A folded sheet hood drops from above over the swing drive of a fog cannon, and its rear side is still open. The piece to design closes it against rain and mist. Measured from the drive's axis and seen from behind the machine, the hood's edges lie 66 mm to the left, 126 mm to the right and 188.5 mm above. A turning collar, 32 mm across, passes through this side on the axis and stays in place when the hood is lifted. A bearing ends 4.2 mm behind the hood's rear edge, and the top of a welded support plate lies 64 mm below the axis. The crossbar to which that plate is welded stands 4 mm behind the same edge, and its top lies 36.5 mm below the axis. The piece to design carries no load. The need is 50 a year.

The hood must lift off without dismantling the shaft, so a round hole won't do. A slot 36 mm wide runs from the axis down through the lower edge, and the plate drops over the 32 mm collar with 2 mm free all round.

The plate covers the hood's full 192 mm width and is 244.5 mm high. It ends 8 mm above the support plate, which keeps it off the weld there. At 1.5 mm thick it leaves 2.7 mm to the bearing behind and 2.5 mm to the crossbar.

It is one flat laser-cut piece of DC01, welded to the hood's edges and painted with it. Folding this side from the hood's own sheet would need flanges that meet round the slot. The open slot sheds rain but does not seal, so the drive behind it must have its own seals.

CAD program (CadQuery, mm):

```python
"""Hood back, drawn as seen from behind the machine: x runs to the right, y up and z to the rear.

Its origin lies on the drive's axis, at the hood's rear edge.
"""

import cadquery as cq

SWING_GEAR = dict(centres=50, half=60, top=84, width=86, hollow=92, spigot=70, pcd=85, neck=72, motor_d=62, motor_l=100)
COLLAR_D = 32
PORTAL_TOP = 1300
PILLOW_H = 36.5
CANNON_Z = PORTAL_TOP + PILLOW_H
SWING_GAP = 4
SWING_PLATE_TOP = CANNON_Z - SWING_GEAR["half"] - SWING_GAP
HOOD_X = 30
HOOD_W = 192
HOOD_TOP = 1525
SHEET = 1.5

low = SWING_PLATE_TOP + 8 - CANNON_Z
slot = (
    cq.Workplane("XY")
    .center(0, low)
    .slot2D(-2 * low + COLLAR_D + 4, COLLAR_D + 4, 90)
    .extrude(SHEET)
)
back = (
    cq.Workplane("XY")
    .center(HOOD_X, low)
    .rect(HOOD_W, HOOD_TOP - CANNON_Z - low, centered=(True, False))
    .extrude(SHEET)
    .cut(slot)
)

result = back
```
